Outer body of an underwater vehicle's front right lift thruster, joining it to the hull. It floods. Datum: propeller axis, z from the motor end, x forward, hull toward −y (mm).
- Hull: wall at y = −59.7 where z = 27; it leans 2°, nearer the propeller axis toward the motor end, and forward of x = 20.5 it curves away at a radius of 53. An M12 × 1 stud, 15 long, points outward from its shoulder at y = −58.5, x = −10, z = 27. A 6 mm pocket at x = 12, z = 27 has its floor at y = −62.
- Motor base: 78.8 outside, meets at z = 5.5. Three posts reach z = 8.5 at radius 34.4, 60°, 180° and 300° from x, for 2.2 mm screws.
- Guard: meets at z = 48.5. Its liner carries foam out to radius 36.4, from 29° to 227° from x, counted toward +y; its barbs catch at radius 31.3, z = 8.5.
- Lamp: M27 × 1 along x at z = 27, clamping a fairing's 1.8 mm flange whose back is at x = 48.7.
- Five wires run inside to the stud.
- Thrust 29 N, and knocks. 2,000 a year.

Thrust puts only 29 × 58.5 = 1.7 N m on the stud, so knocks choose the material: polycarbonate, moulded with slides.

The duct is an outer shell, 1.9 to 2.6 mm thick, which leaves the room inside to foam and wires. Three tabs, 2.4 mm thick, stand in from it at z = 8.5. Each does two jobs: a screw through it holds the motor base, and a barb of the guard locks under its edge. Two ribs beside the foam's ends let the guard in one way only.

The arm is 28 mm deep and widens toward the hull. It is cored out, which keeps its walls thin and gives the wires their way. Inside, a ribbed boss takes the stud, and a moulded 5.7 mm peg in the hull's pocket, 22 mm from the stud, stops the arm turning.

A round boss in front takes the lamp. Both threads are tapped after moulding. A shallow channel in the arm's foot lets air and water past, and a notch in the rim takes a blade to prise the guard out.

The model, in CadQuery:

```python
"""Front starboard duct."""

import math
import cadquery as cq

HALF, HULL_R = 121, 54  # half the straight length, radius of the round ends
BELLY_Z = 41
AXIS_Z, RIM_Z = 90, 124  # axis of camera, lamps and lift arms; rim
SIDE_DRAFT = 2
MOULD_DRAFT = 0.6
SEAT_Y = 51.5
FRONT_X, LIFT_Y, LIFT_L = 100.5, 112.5, 54
DUCT_R, BORE_R, RIM_H = 39.4, 30, 5.5
DUCT_CROWN = 0.3  # a lift duct's draft, from its parting
SHELL_R = 36.8
SHELL_FLARE = 0.8
TAB_Z, TAB_T, TAB_W, TAB_R, SCREW_R = 8.5, 2.4, 9, 31.3, 34.4  # hold the motor base and catch the guard
PRY_W = 6
PRY_H = 1.2
FLOAT_START, FLOAT_WRAP = 133, 198
KEY_RIB_H, KEY_RIB_T = 2, 1.9  # at its foot
ARM_T, ARM_SIDE, ARM_HEEL, ARM_SWEEP, ARM_FLARE, ARM_WALL = 28, 20, -38.3, 33, 7, 2.3
STUD_X, PEG_X = -10, 12  # across a lift arm, in x from its duct's axis
PEG_D = 5.7
PEG_FLOOR_Y = 50.5
PEG_PLAY = 0.3
VENT_W, VENT_H = 8, 0.4  # lets air and water in and out under an arm's foot
POD_X = 59.5
POD_WALL, POD_BOSS_R = 1.8, 15.4
LAMP_X = 41.5
LAMP_THREAD, LAMP_SHOULDER = 27, 9
STUD_COLLAR = 2.5
ARM_THREAD = 12
STUD_DRILL = 18.5
STUD_TAP = 16.5


def tan(degrees):
    return math.tan(math.radians(degrees))


def hull_r(z):
    """Half the hull's width at that height."""
    return HULL_R - (RIM_Z - z) * tan(SIDE_DRAFT)


DRAFT = tan(MOULD_DRAFT)
MID_Z = LIFT_L / 2
ROOT_Y = LIFT_Y - hull_r(AXIS_Z)  # a lift arm's root, from its duct's axis
STUD_Y = LIFT_Y - SEAT_Y - STUD_COLLAR
PEG_Y = LIFT_Y - PEG_FLOOR_Y - PEG_PLAY
PEG_OUT = SEAT_Y + STUD_COLLAR - PEG_FLOOR_Y - PEG_PLAY  # beyond the boss's face
POD_SEAT = LAMP_X + LAMP_SHOULDER - POD_WALL  # a lamp clamps its pod's inner flange on the duct's boss here


def hull_skin(grow=0):
    """The hull's side and front end, seen from the duct."""
    low = BELLY_Z - grow
    section = [(0, low), (hull_r(low) + grow, low), (hull_r(RIM_Z) + grow, RIM_Z), (0, RIM_Z)]
    side = cq.Workplane("YZ", origin=(-HALF, 0, 0)).polyline(section).close().extrude(2 * HALF)
    end = cq.Workplane("YZ", origin=(HALF, 0, 0)).polyline(section).close().revolve(180, (0, 0), (0, -1))
    return (
        side.union(end)
        .translate((-FRONT_X, -LIFT_Y, -AXIS_Z - MID_Z))
        .rotate((0, 0, 0), (1, 0, 0), 180)
    )


def arm_section(y, inset=0, heel=None):
    """A lift arm's section at that distance from its duct's axis."""
    if heel is None:
        heel = ARM_HEEL + (ROOT_Y - y) * tan(ARM_SWEEP) + inset / math.cos(math.radians(ARM_SWEEP))
    end = ARM_SIDE - inset
    return cq.Workplane("XZ", origin=((heel + end) / 2, y, MID_Z)).slot2D(end - heel, ARM_T - 2 * inset)


def arm_loft(root, tip):
    return cq.Workplane(obj=cq.Solid.makeLoft([root.val(), tip.val()], True))


def cone(x, y, r, end_r, depth):
    """A cone in the arm, from y toward the duct's axis."""
    return cq.Solid.makeCone(r, end_r, depth, cq.Vector(x, y, MID_Z), cq.Vector(0, -1, 0))


def stud_boss(x, depth, ribs, r=8.4):
    """The boss for a cable entry or a peg, with ribs across it: (size in x, size in z)."""
    boss = cq.Workplane(obj=cone(x, STUD_Y, r, r + depth * DRAFT, depth))
    for width, height in ribs:
        rib = (
            cq.Workplane("XZ", origin=(x, STUD_Y - 0.5, MID_Z))
            .rect(width, height)
            .extrude(depth, taper=-MOULD_DRAFT)
        )
        boss = boss.union(rib)
    return boss


# A duct's outer wall as a solid; its draft runs both ways from the widest place
body = (
    cq.Workplane("XZ")
    .polyline([
        (0, RIM_H),
        (DUCT_R, RIM_H),
        (DUCT_R + DUCT_CROWN, MID_Z),
        (DUCT_R, LIFT_L - RIM_H),
        (0, LIFT_L - RIM_H),
    ])
    .close()
    .revolve()
)

# What is cored out of a duct; three tabs stay for the motor base's screws and the guard's catch
tabs = (
    cq.Workplane("XY", origin=(0, 0, TAB_Z))
    .polarArray(SHELL_R, 60, 360, 3)
    .rect(14, TAB_W)
    .extrude(TAB_T)
    .cut(
        cq.Workplane("XY", origin=(0, 0, TAB_Z))
        .circle(TAB_R)
        .polarArray(SCREW_R, 60, 360, 3)
        .circle(1.2)
        .extrude(TAB_T)
    )
)
# a rib at the float's ends lets the guard in one way only
key_ribs = (
    cq.Workplane("XY", origin=(0, 0, TAB_Z))
    .polarArray(SHELL_R, FLOAT_START - 3, FLOAT_WRAP + 6, 2)
    .rect(2 * KEY_RIB_H, KEY_RIB_T)
    .extrude(LIFT_L - RIM_H - 1 - TAB_Z, taper=MOULD_DRAFT)
)
duct_room = (
    cq.Workplane("XZ")
    .polyline([
        (0, 0),
        (SHELL_R + TAB_Z * DRAFT, 0),
        (SHELL_R, TAB_Z),
        (SHELL_R + SHELL_FLARE, LIFT_L),
        (0, LIFT_L),
    ])
    .close()
    .revolve()
    .cut(tabs)
    .cut(key_ribs)
)

# Under the guard's rim, on the side toward the hull
pry_start = LIFT_L - RIM_H - PRY_H
pry_far = PRY_W / 2 + (LIFT_L - pry_start) * DRAFT
pry_notch = (
    cq.Workplane("XZ", origin=(0, DUCT_R + 1, 0))
    .polyline([(-PRY_W / 2, pry_start), (PRY_W / 2, pry_start), (pry_far, LIFT_L), (-pry_far, LIFT_L)])
    .close()
    .extrude(DUCT_R + 1 - SHELL_R)
)

lift_arm_room = (
    arm_loft(arm_section(ROOT_Y + 3, ARM_WALL - 0.4), arm_section(28, ARM_WALL + 0.3))
    .cut(body)
    .cut(stud_boss(STUD_X, 26, [(1.6, 30), (64, 1.6)]))
    .union(cq.Workplane(obj=cone(STUD_X, STUD_Y + 1, 5.35, 5.35 - 28 * DRAFT, 28)))
    .cut(stud_boss(PEG_X, 26, [(1.6, 30)], PEG_D / 2))
)

# It stands on its boss, and has a lead-in
peg_r = PEG_D / 2
peg = (
    cq.Workplane("XY", origin=(PEG_X, PEG_Y, MID_Z))
    .polyline([(0, -PEG_OUT), (peg_r, -PEG_OUT), (peg_r - 0.04, -0.5), (peg_r - 0.5, 0), (0, 0)])
    .close()
    .revolve()
)
peg_core = cq.Workplane(obj=cone(PEG_X, PEG_Y + 1, 1.4, 1.4 - 21 * DRAFT, 21))

# A shallow channel up the hull's side, under an arm's foot
vent = hull_skin(VENT_H).intersect(
    cq.Workplane("XY", origin=(STUD_X, LIFT_Y, MID_Z)).box(VENT_W, 4 * HULL_R, 2 * ARM_T)
)

# The prism that bounds a lift arm's flare; the flare ends in a land
lift_foot = arm_section(ROOT_Y + 5, -5.5, ARM_HEEL - 2.5).extrude(ROOT_Y + 5 - 20)

arm = (
    arm_loft(arm_section(ROOT_Y + 4), arm_section(26))
    .union(hull_skin(0.9))
    .edges(cq.selectors.BoxSelector((-50, 50, 5), (30, 65, 50), boundingbox=True))
    .fillet(ARM_FLARE)
    .intersect(lift_foot)
    .cut(hull_skin())
    .cut(vent)
)

# A drilled hole with its point; the tapped length stands at the thread's size
drill_r = (ARM_THREAD - 1) / 2
stud_hole = (
    cq.Workplane("XY", origin=(STUD_X, STUD_Y, MID_Z))
    .polyline([
        (0, 0),
        (ARM_THREAD / 2, 0),
        (ARM_THREAD / 2, -STUD_TAP),
        (drill_r, -STUD_TAP),
        (drill_r, -STUD_DRILL),
        (0, -STUD_DRILL - drill_r / tan(59)),
    ])
    .close()
    .revolve()
)

pod_boss = cq.Workplane("YZ", origin=(BORE_R, 0, MID_Z)).circle(POD_BOSS_R).extrude(POD_SEAT - BORE_R)
pod_bore = cq.Workplane("YZ", origin=(BORE_R, 0, MID_Z)).circle(LAMP_THREAD / 2).extrude(POD_X - BORE_R)

duct = (
    body.union(arm)
    .edges(cq.selectors.BoxSelector((-30, 30, 5), (30, 42, 50), boundingbox=True))
    .fillet(2)
    .union(pod_boss)
    .cut(lift_arm_room)
    .union(peg)
    .cut(peg_core)
    .cut(duct_room)
    .cut(pry_notch)
    .cut(stud_hole)
    .cut(pod_bore)
    .mirror("XZ")
)

result = duct
```
